Clean helium leaves a separator toward the cabinet's connection panel and has to turn sideways into a coupling. Two small lines branch off on the way, one to a gauge and one to the bypass valves.

Datum: the tip of the separator's outlet stub, 10.2 outside diameter, free for 26 behind the tip. The coupling's adapter lies at the same height, square to the stub. Its axis is 69 ahead of the tip and its mouth 110.5 to the side; the socket is 12.8 bore and 8 deep. The gauge's stub meets the line 20 before that mouth, pointing back toward the separator. The bypass stub meets it 35 before the mouth, pointing down. Both are 6.35 across and get welded.

The panel's inside is 99 ahead of the tip. Flow is about 2 g/s, design pressure 24 bar, volume 400 a year.

One bent tube replaces an elbow and two tees, and with them several joints that could leak helium. The adapter's socket asks for 12.7 tube. With a 1.2 wall its bore is 10.3, which slips over the 10.2 stub by 8 and needs no coupling there. 304 welds to the stub and to both branches.

The legs are 77 and 118.5 to the corner, with a bend radius of 38, three diameters. The first leg keeps 39 straight for the joint. The second keeps 80 straight, so both branches sit on round tube and not in the bend.

The tube is bent first and then drilled, since holes near a bend would pull oval. Each hole is 6.45, through one wall only, at 28 and 43 from the coupling end. Hoop stress is 2.4 × 5.15 / 1.2 = 10 MPa, low enough to spare for the holes.

The model, in CadQuery:

```python
"""Separator outlet tube."""

import cadquery as cq

STEEL_12 = (12.7, 1.2, 25.4)
OUTLET_TUBE = (*STEEL_12[:2], 38)
SOCKET_14 = 6.45
LAP = 8
HEAD_L = 64
ADSORBER_INLET = cq.Vector(-72, -219, 0)
SEPARATOR_X, SEPARATOR_SEAM = 154.5, -60
OUTLET_STUB_L = 32
OUTLET_STUB_Y = SEPARATOR_SEAM - HEAD_L + 6
OUTLET_Y, COUPLING_X = ADSORBER_INLET.y, 44
BYPASS_X = 79
GAUGE_LINE_X = 64
SOCKET = 8

# The tube has its origin at its first end.
d, wall, radius = OUTLET_TUBE
corner_y = OUTLET_Y - (OUTLET_STUB_Y - OUTLET_STUB_L + LAP)
end_x = COUPLING_X - SOCKET - SEPARATOR_X

path = (
    cq.Workplane("XY")
    .moveTo(0, 0)
    .lineTo(0, corner_y + radius)
    .tangentArcPoint((-radius, corner_y), relative=False)
    .lineTo(end_x, corner_y)
)
tube = cq.Workplane("XZ").circle(d / 2).circle(d / 2 - wall).sweep(path)

# Branch holes, each through one wall only
gauge_hole = (
    cq.Workplane("XZ", origin=(GAUGE_LINE_X - SEPARATOR_X, corner_y, 0))
    .circle(SOCKET_14 / 2)
    .extrude(-10)
)
bypass_hole = (
    cq.Workplane("XY", origin=(BYPASS_X - SEPARATOR_X, corner_y, 0))
    .circle(SOCKET_14 / 2)
    .extrude(-10)
)

result = tube.cut(gauge_hole).cut(bypass_hole)
```
